- Two metal electrodes on top of a robotic mower sense rain when water joins them. This part carries them and keeps them apart.
- Datum: the level panel surface, midway between the electrodes.
- Each electrode is a 2.5 mm pin with a head 4.4 mm across and 1.6 mm high. They stand 9 mm apart and plug into a circuit board whose sockets begin 12.5 mm below the surface.
- The panel has two 5.2 mm holes on the same centres, through about 2.3 mm of plastic and film. The part is glued onto the film.
- A rotating dial begins 9 mm to one side of the line through the electrodes.
- Full sun, rain, and wiping by hand.
- Yearly need: 30,000.

The sensor should read wet when rain falls, and the pins must not leak or shift. I mould ASA round both electrodes: it insulates, bears sunlight, and grips each pin over 3.7 mm. That grip is no seal: ASA doesn't bond to the metal and expands more than it in the sun, so with the grip alone water would creep down the pins to the circuit board. I therefore close each pin's exit from the plastic below with a bead of elastic polyurethane sealant, which cures before the part is fitted. The bead is 4 to 4.5 mm across: it covers at least 0.75 mm of plastic all round the pin, and passes through the panel's hole. The pins' tips stay free of sealant, for their sockets.

The body is a rounded oval, 22 × 12 mm at its foot and 2.4 mm high, so it clears the dial by 3 mm. Its ends are round, so no corner catches a cloth, and its sides lean 8° to leave the mould easily.

A recess 18 × 8 mm and 1.2 mm deep surrounds the heads. It holds water across the 4.6 mm gap between them, so the sensor reads wet until the recess dries. The heads stand 0.4 mm above the rim, where they can be wiped clean.

Two 5 mm spigots, 2.5 mm long, enter the panel's holes. They place the pins over their sockets and keep the metal away from the panel's film. They are loose in the holes by 0.2 mm: the glue under the foot holds the part, and must run unbroken round both holes to keep rain out.

CAD program (build123d, mm):

```python
"""Rain holder."""

import math
from build123d import *

SIDES = (1, -1)
RAIN_X = 4.5


def tan(degrees):
    return math.tan(math.radians(degrees))


def paired(*spots):
    """Each spot and its twin on the other side."""
    return [(side * x, *rest) for x, *rest in spots for side in SIDES]


def rect(x0, x1, y0, y1, r=0):
    return [(x0, y0, r), (x1, y0, r), (x1, y1, r), (x0, y1, r)]


def outline(corners, z=0, grow=0, least=0.3):
    """A closed wire through corners (x, y, radius) at height z, moved outward by grow; no radius shrinks below least."""
    spots = [Vector(c[0], c[1], z) for c in corners]
    sense = math.copysign(1, sum(a.cross(b).Z for a, b in zip(spots, spots[1:] + spots[:1])))
    turns = []
    for k, here in enumerate(spots):
        come, go = (here - spots[k - 1]).normalized(), (spots[(k + 1) % len(spots)] - here).normalized()
        angle = math.atan2(come.cross(go).Z, come.dot(go))
        here += Vector((come + go).Y, -(come + go).X) * (sense * grow / (1 + come.dot(go)))
        r = corners[k][2] if len(corners[k]) > 2 else 0
        r = r and max(r + grow * sense * math.copysign(1, angle), least)
        cut = r * abs(math.tan(angle / 2))
        turns.append((here - come * cut, r and here + (go - come).normalized() * (r / math.cos(angle / 2) - r), here + go * cut))
    edges = []
    for (a, middle, b), (onward, _, _) in zip(turns, turns[1:] + turns[:1]):
        edges += [Edge.make_three_point_arc(a, middle, b)] if (a - b).length > 1e-6 else []
        edges.append(Edge.make_line(b, onward))
    return Wire(edges)


def side_face(a, b):
    """The face between two edges: a plane or a cone where they allow it."""
    if a.geom_type == GeomType.LINE and (a % 0).cross(b % 0).length < 1e-9:
        return Face(Wire.make_polygon([a @ 0, a @ 1, b @ 1, b @ 0]))
    if a.geom_type == GeomType.CIRCLE and (a.arc_center - b.arc_center).cross(a.normal()).length < 1e-7:
        return Face.revolve(Edge.make_line(a @ 0, b @ 0), math.degrees(a.length / a.radius), Axis(a.arc_center, a.normal()))
    return Face.make_surface_from_curves(a, b)


def stepped(corners, levels, plane=Plane.XY, least=0.3):
    """A solid through one outline at several (z, grow)."""
    wires = [outline(corners, z, grow, least) for z, grow in levels]
    sides = [side_face(a, b) for low, high in zip(wires, wires[1:]) for a, b in zip(low.edges(), high.edges())]
    return plane * Solid(Shell([Face(wires[0]), *sides, Face(wires[-1])])).fix()


def block(corners, z0, z1, draft=1, grow=0, plane=Plane.XY):
    """The outline at z0, drawn to z1 and narrowing by the draft."""
    if not draft:
        return plane * Solid.extrude(Face(outline(corners, z0, grow)), (0, 0, z1 - z0))
    return stepped(corners, [(z0, grow), (z1, grow - abs(z1 - z0) * tan(draft))], plane)


def turned(profile, at=(0, 0), plane=Plane.XY):
    """A profile of (radius, z, corner radius) revolved about z through at."""
    return plane * (Pos(*at) * Solid.revolve(Face(Plane.XZ * outline(profile)), 360, Axis.Z))


def post(at, d, z0, z1, draft=1, plane=Plane.XY):
    """A pin or boss of diameter d at z0 that narrows toward z1."""
    return turned([(0, z0), (d / 2, z0), (d / 2 - abs(z1 - z0) * tan(draft), z1), (0, z1)], at, plane)


def twin(solid):
    """A solid and its mirror image on the other side."""
    return [solid, solid.mirror(Plane.YZ)]


ELECTRODE, ELECTRODE_SEAT = [(0, -17.2), (1.25, -17.2), (1.25, 0), (2.2, 0), (2.2, 0.8), (1.4, 1.6), (0, 1.6)], 1.2


def rain_electrodes():
    """The electrodes, as they lie in the mould; the knurl that the plastic grips isn't drawn."""
    return twin(Pos(RAIN_X, 0, ELECTRODE_SEAT) * turned(ELECTRODE))


with BuildPart() as holder:
    add(block(rect(-11, 11, -6, 6, 5.9), 0, 2.4, 8))
    add([post(at, 5, 0, -2.5) for at in paired((RAIN_X, 0))])  # locate it in the panel's holes; a bead of sealant closes each pin's exit at their ends
    add([block(rect(-9, 9, -4, 4, 3.9), ELECTRODE_SEAT, 3, 0), *rain_electrodes()], mode=Mode.SUBTRACT)

result = holder.part
```
